An electronics tray sits across the inside of a robot's steel chassis, above the battery. This part holds up one side of it.

- The two side walls are 265.4 mm apart, inside to inside, 2.28 mm thick; the part is welded to one of them.
- The tray is 260 mm across the walls and 170 mm along them, with its ends bent up. It weighs about 1.5 kg loaded and rests on top of the part.
- Tray screws are M4, put in from above: 121 mm from the centre plane, 130 mm apart along the wall.
- A battery 220 mm wide, on the centre plane, slides past underneath. Its top is 6.7 mm below the tray's underside.
- Indoors, with vibration from floor joints. 1,000 a year.

With so little weight, access and the battery's path set the shape. An angle of 2.28 mm S235, laser cut and bent once, gives a flat seat and a long edge to weld to the wall.

Both legs are 22 mm. The horizontal one takes the screws 11.7 mm from the wall, about the middle of the leg. The upright one hangs down beside the battery, where there is room.

Nobody can hold a nut under there, so two self-clinching M4 nuts are pressed in from below before welding. With bodies of 7.9 mm diameter, 121 mm from the centre plane, they stay 7 mm outside the battery's flank.

The ledge is 154 mm long, 8 mm short of the tray at each end, so the tray rests on its flat and not on the curve of its bent ends. The part is symmetrical along its length and fits either wall.

CAD program (CadQuery, mm):

```python
"""Tray ledge. An angle on the side wall, whose face is x = 0; the tray lies on z = 0."""

import cadquery as cq

FRAME_T = 2.28
CLINCH = {3: (4.2, 6.3, 1.5), 4: (5.4, 7.9, 2), 5: (6.4, 8.7, 2), 6: (8.7, 11, 4), 8: (10.5, 12.7, 5.5)}  # self-clinching nuts: shank, body, height
TUB_W = 270
CONTROL_TRAY = (260, 170)
CONTROL_TRAY_SCREW = (242, 130)
LEDGE = 22
WALL_IN = TUB_W / 2 - FRAME_T

ledge = (
    cq.Workplane("XZ")
    .polyline([(0, -LEDGE), (0, 0), (-LEDGE, 0), (-LEDGE, -FRAME_T), (-FRAME_T, -FRAME_T), (-FRAME_T, -LEDGE)])
    .close()
    .extrude(CONTROL_TRAY[1] / 2 - 8, both=True)
    .edges(cq.selectors.NearestToPointSelector((-FRAME_T, 0, -FRAME_T)))
    .fillet(FRAME_T)
    .edges(cq.selectors.NearestToPointSelector((0, 0, 0)))
    .fillet(2 * FRAME_T)
)

screws = [(CONTROL_TRAY_SCREW[0] / 2 - WALL_IN, i * CONTROL_TRAY_SCREW[1] / 2) for i in (-1, 1)]
ledge = ledge.cut(cq.Workplane("XY").pushPoints(screws).circle(CLINCH[4][0] / 2).extrude(3, both=True))

result = ledge
```
